A surgical robot's cart has a lifting mast. This part tops the mast and carries the arm's swivel, the push handles and the electronics chassis. Datum: mast axis and the part's top face; x forward, y left.

- Below: a 100 mm square mast with M6 threads at (±41, ±41). At the lowest position the part lands on a 170 × 160 mm collar with a 102 mm opening.
- Above: a swivel housing, 126 mm across, with eight 5.5 mm holes on a 105 mm circle, the first at 22.5°, and 4 mm dowels at (0, ±54.5).
- Handle blocks with 6.6 mm holes at (-78, ±62) and (-78, ±78).
- Chassis face at x = -90, with holes 6 mm below datum: 5.5 mm at y = ±24, 4.5 mm at y = ±48.
- A cover's wall stands on the front and side edges, its outside at x = 82 and y = ±91.
- Three cables up to 5 mm thick pass from the rear to the centre; two go down the mast and one up through the swivel.
- Arm moment 50 N m; swivel torque 60 N m.
- 80 a year.

Everything on the cart's head meets here, so one flat plate with all its holes in common setups keeps swivel, mast and chassis true to each other. I mill it from 6061-T6, 171 × 180 × 12 mm.

The 50 N m moment pulls the worst swivel bolt with 4 × 50 / (8 × 0.105) = 240 N, which M5 threads through 12 mm of aluminium carry easily. The thickness comes from the rear edge: an M5 thread at mid-height keeps 3.5 mm of metal above and below.

The mast screws lie under the swivel housing, so their heads sink 6.5 mm, half a millimetre below the face, with 5.5 mm left beneath them. Dowel holes are reamed for a press fit, and the bolts only clamp.

A groove 16 mm wide and 7 mm deep takes the cables from the rear edge under the housing to a 24 mm centre hole. The front corners have an 18 mm radius to follow the cover.

CAD program (build123d, mm):

```python
"""Head plate. Its top face, the brief's datum, lies at z = -152 here; x and y are the brief's."""

import math
from collections import namedtuple
from build123d import *

UP = (0, 0, 1)
DOWN = (0, 0, -1)
FRONT = (1, 0, 0)


def circle_of(count, d, start=0):
    return [(d / 2 * math.cos(a), d / 2 * math.sin(a)) for a in (math.radians(start + 360 * k / count) for k in range(count))]


def corners_of(a, b):
    return [(a, b), (-a, b), (-a, -b), (a, -b)]


def spots(pattern, x=None, y=None, z=None):
    """A flat pattern laid on the plane at that x, y or z."""
    return [(x, a, b) if x is not None else (a, y, b) if y is not None else (a, b, z) for a, b in pattern]


PITCH = {2: 0.4, 2.5: 0.45, 3: 0.5, 4: 0.7, 5: 0.8, 6: 1, 8: 1.25, 10: 1.5, 12: 1.75}
CLEAR = {2.2: 3, 2.9: 3.3, 3: 3.4, 4: 4.5, 5: 5.5, 6: 6.6, 8: 9, 10: 11}
HEAD = {3: 5.5, 4: 7, 5: 8.5, 6: 10, 8: 13, 10: 16}
SLIP = 0.02
MAST_PORTS = corners_of(41, 41)
DECK_Z, DECK, DECK_REAR = -152, 12, -90  # the head plate
CAP_FRONT = 81
CAP_REAR = -121
CAP_HALF = 90
CAP_R = 18
HANDLE_X = -78
HANDLE_BOLTS = (62, 78)
CHASSIS_BOLTS = [(y, DECK_Z - DECK / 2) for y in (24, -24)]
PANEL_UPPER = [(y, DECK_Z - DECK / 2) for y in (48, -48)]
SWIVEL_OUTER = circle_of(8, 105, 22.5)
SWIVEL_DOWELS = circle_of(2, 109, 90)
FOOT_DOWEL = (4, 12)


def facing(point, way):
    """A place whose z points against the way in which a drill or screw goes."""
    return Plane(point, z_dir=-Vector(way)).location


def wrapped(wheels):
    """The outline of a band laid anticlockwise round wheels (x, y, r). It passes a wheel with a negative r on the hollow side."""
    runs, edges = [], []
    for (ax, ay, ar), (bx, by, br) in zip(wheels, [*wheels[1:], wheels[0]]):
        a = math.atan2(by - ay, bx - ax) - math.asin((br - ar) / math.hypot(bx - ax, by - ay))
        out = Vector(math.sin(a), -math.cos(a))
        runs.append((Vector(ax, ay) + out * ar, Vector(bx, by) + out * br, Vector(math.cos(a), math.sin(a))))
    for (start, end, way), after in zip(runs, [*runs[1:], runs[0]]):
        edges.append(Edge.make_line(start, end))
        if (after[0] - end).length > 1e-6:
            edges.append(Edge.make_tangent_arc(end, way, after[0]))
    return Face(Wire(edges))


def rounded(corners):
    """A polygon of corners (x, y) or (x, y, radius). A corner (x, y, radius, "eye") is a circle about that point."""
    if sum(a[0] * b[1] - b[0] * a[1] for a, b in zip(corners, [*corners[1:], corners[0]])) < 0:
        corners = corners[::-1]
    wheels = []
    for before, here, after in zip([corners[-1], *corners], corners, [*corners[1:], corners[0]]):
        at, r = Vector(*here[:2]), here[2] if len(here) > 2 else 0
        if len(here) == 4 or not r:
            wheels.append((at.X, at.Y, r))
            continue
        a, b = (Vector(*before[:2]) - at).normalized(), (Vector(*after[:2]) - at).normalized()
        centre = at + (a + b).normalized() * (r / math.sin(math.acos(a.dot(b)) / 2))
        wheels.append((centre.X, centre.Y, math.copysign(r, b.cross(a).Z)))
    return wrapped(wheels)


def chamfered(section):
    """The points of a turned section; a third number breaks that corner."""
    points = []
    for before, here, after in zip([section[-1], *section], section, [*section[1:], section[0]]):
        at = Vector(*here[:2])
        points += [tuple(at + (Vector(*p[:2]) - at).normalized() * here[2])[:2] for p in (before, after)] if len(here) > 2 else [here]
    return points


def half_section(section):
    return Face(Wire.make_polygon([(r, 0, z) for r, z in chamfered(section)]))


def prism(face, low, high, mode=Mode.ADD):
    """Extrudes a plan from z = low to z = high."""
    extrude(Plane.XY.offset(low) * face, amount=high - low, dir=UP, mode=mode)


def oblong(a0, a1, b0, b1, r=0):
    return rounded([(a0, b0, r), (a1, b0, r), (a1, b1, r), (a0, b1, r)])


def block(x0, x1, y0, y1, z0, z1, mode=Mode.ADD):
    prism(oblong(x0, x1, y0, y1), z0, z1, mode)


Bore = namedtuple("Bore", "kind at way d depth through pitch head sink")
BORES = []  # the holes of the piece last drawn, for its drawing's hole table


def bore(kind, points, way, section, d, depth, through, pitch=None, head=None, sink=0):
    BORES.extend(Bore(kind, tuple(p), way, d, depth, through, pitch, head, sink) for p in points)
    cutter = Solid.revolve(half_section([(0, 0), *section, (0, section[-1][1] - (0 if through or kind == "seat" else 0.182 * 2 * section[-1][0]))]), 360, Axis.Z)
    with Locations(*[facing(p, way) for p in points]):
        add(cutter, mode=Mode.SUBTRACT)


def drill(points, way, d, depth, through=True):
    bore("drill", points, way, [(d / 2, 0), (d / 2, -depth)], d, depth, through)


def clear(points, way, size, depth, sink=0):
    """Clearance holes, counterbored by sink for a socket head."""
    d, head = CLEAR[size], HEAD.get(size, 2 * size) + 1
    bore("drill", points, way, [(head / 2, 0), (head / 2, -sink), (d / 2, -sink), (d / 2, -depth)][2 * (not sink):], d, depth, True, head=head if sink else None, sink=sink)


def tap(points, way, size, depth, through=False, pitch=None):
    pitch = pitch or PITCH[size]
    core = round(size - pitch, 1)
    bore("tap", points, way, [(size / 2, 0), (size / 2, -depth), *([] if through else [(core / 2, -depth), (core / 2, -depth - 2 * pitch)])], size, depth, through, pitch)


def seat(points, way, d, depth, through=False, lead=0.4):
    """A reamed or bored seat with its lead-in."""
    bore("seat", points, way, [(d / 2 + lead, 0), (d / 2, -lead), (d / 2, -depth)][not lead:], d, depth, through, sink=lead)


def cap_plan(less=0, rear=CAP_REAR - 10):
    return rounded([(CAP_FRONT - less, less - CAP_HALF, CAP_R - less), (CAP_FRONT - less, CAP_HALF - less, CAP_R - less), (rear, CAP_HALF - less), (rear, less - CAP_HALF)])


with BuildPart() as part:
    prism(cap_plan(rear=DECK_REAR), DECK_Z - DECK, DECK_Z)
    drill([(0, 0, DECK_Z)], DOWN, 24, DECK)
    clear(spots(MAST_PORTS, z=DECK_Z), DOWN, 6, DECK, sink=6.5)
    tap(spots(SWIVEL_OUTER, z=DECK_Z), DOWN, 5, DECK, through=True)
    seat(spots(SWIVEL_DOWELS, z=DECK_Z), DOWN, FOOT_DOWEL[0] - SLIP, DECK, through=True, lead=0.3)
    tap([(HANDLE_X, hand * y, DECK_Z) for y in HANDLE_BOLTS for hand in (1, -1)], DOWN, 6, DECK, through=True)
    tap(spots(CHASSIS_BOLTS, x=DECK_REAR), FRONT, 5, 11)
    tap(spots(PANEL_UPPER, x=DECK_REAR), FRONT, 4, 10)
    block(DECK_REAR, 0, -8, 8, DECK_Z - 7, DECK_Z, Mode.SUBTRACT)  # cable way

result = part.part
```
